Please design the right-hand leg, as seen from the end, for a football table; each table has two, so 4,000 a year. Measure y from the table's mid-length towards its end, x from its centre line and z from the floor.

The leg carries the side wall of the table's box. That wall is 18 mm thick with its outer face at x 367, and its lower edge is level at z 531 out to y 535. It has M8 bolt holes at (y, z) = (380, 590), (470, 590) and (400, 650).

Below, a levelling foot with an M8 stud stands at x 370, y 678; the leg ends 14 mm above the floor. A cross panel, 18 x 135 mm in section, joins it to the opposite leg. The panel's centre is at y 592, z 282, its top leans 20 degrees towards mid-length, and its end is at x 358.

Worst load: 950 N straight down, when someone leans over this corner. Heated rooms, shoes and mops.

The foot is well outboard of the bolts, so the leg has to rake. I cut it as one flat outline from MDF glued to 36 mm, then drill it in a jig and paint it. It tapers from 167 mm at the top, where the bolts need room, to 70 mm at the foot.

Above z 531 the inner face is cut back 15 mm. That leaves a shoulder under the wall, 145 mm long, which takes the weight; the three bolts stand in a triangle and stop the leg turning.

Bending is worst about where the panel's housing thins the leg to 30 mm: 950 N x 120 mm on a section 109 mm wide gives about 2 MPa, which is low for MDF. The housing is 6 mm deep, with two countersunk holes, 70 mm apart, for screws into the panel's end. The foot's hole is 10 mm across, for a screw-in threaded insert, and lies in the middle of the thickness.

CAD program (FreeCAD, mm):

```python
"""Right leg."""

import FreeCAD as App
import Part
from FreeCAD import Vector
from math import cos, radians, sqrt, tan

BOARD = 18
OUTER = 367
END = 745
HOUSING = 6
FIT = 0.1
RELIEF = 3.2
COVE = [(760, 655), (660, 612), (535, 531)]
LEG_T, LEG_OUT, LEG_Z, LEG_TOP = 36, 388, 14, 680
LEG_TOE, LEG_HEEL, LEG_FRONT, LEG_BACK = 710, 640, 20, 27
LEG_BOLTS = [(470, 590), (380, 590), (400, 650)]
PANEL_H, PANEL_Z, PANEL_SETBACK, PANEL_SCREWS = 135, 282, 10, (-35, 35)
FOOT_Y = 678
INSERT_L = 25
M8_HOLE = 9
PANEL_Y = LEG_TOE - (PANEL_Z - LEG_Z) * tan(radians(LEG_FRONT)) - (PANEL_SETBACK + BOARD / 2) / cos(radians(LEG_FRONT))


def face_of(height, base):
    """A board's face, on which heights count from the floor; the board's lower edge is at base."""
    return App.Placement(Vector(0, -base, height), App.Rotation())


def housing(plane, width, height):
    """A board's seat, with the cutter's relief in each corner."""
    width, height = width + 2 * FIT, height + 2 * FIT
    inset = sqrt(2) * (RELIEF - FIT)
    seat = Part.makeBox(width, height, HOUSING, Vector(-width / 2, -height / 2, -HOUSING))
    reliefs = [
        Part.makeCylinder(RELIEF, HOUSING, Vector(i * (width - inset) / 2, j * (height - inset) / 2, -HOUSING))
        for i in (-1, 1)
        for j in (-1, 1)
    ]
    seat = seat.multiFuse(reliefs)
    seat.Placement = plane
    return seat


def make_leg(hand):
    """Lies on its outer face; its toe points to hand * x.

    hand * x is the brief's y; y counts up from the leg's lower end, 14 mm above the floor, and z inward from the outer face.
    """
    rise = LEG_TOP - LEG_Z
    outline = [(LEG_HEEL, LEG_Z), (LEG_TOE, LEG_Z), (LEG_TOE - rise * tan(radians(LEG_FRONT)), LEG_TOP), (LEG_HEEL - rise * tan(radians(LEG_BACK)), LEG_TOP)]
    inside = face_of(LEG_T, LEG_Z)
    outer_face = face_of(0, LEG_Z)
    points = [outer_face.multVec(Vector(hand * y, z, 0)) for y, z in outline]
    leg = Part.Face(Part.makePolygon(points + points[:1])).extrude(Vector(0, 0, LEG_T))

    # the box's side wall stands on this shoulder
    depth = OUTER - LEG_OUT + LEG_T
    shoulder = Part.makeBox(2 * END, rise, depth, inside.multVec(Vector(-END, COVE[2][1], -depth)))
    leg = leg.cut(shoulder)

    panel = inside.multiply(
        App.Placement(Vector(hand * PANEL_Y, PANEL_Z, 0), App.Rotation(Vector(0, 0, 1), hand * LEG_FRONT))
    )
    leg = leg.cut(housing(panel, BOARD, PANEL_H))

    for y, z in LEG_BOLTS:
        leg = leg.cut(Part.makeCylinder(M8_HOLE / 2, LEG_T, outer_face.multVec(Vector(hand * y, z, 0))))

    # the panel's screws enter from the outer face
    for v in PANEL_SCREWS:
        entry = panel.multVec(Vector(0, v, -LEG_T))
        leg = leg.cut(Part.makeCylinder(5.5 / 2, LEG_T, entry))
        leg = leg.cut(Part.makeCone(5, 0, 5, entry))

    foot_hole = Part.makeCylinder(10 / 2, INSERT_L + 10, Vector(hand * FOOT_Y, 0, LEG_T / 2), Vector(0, 1, 0))
    return leg.cut(foot_hole).removeSplitter()


result = make_leg(1)
Part.show(result)
```
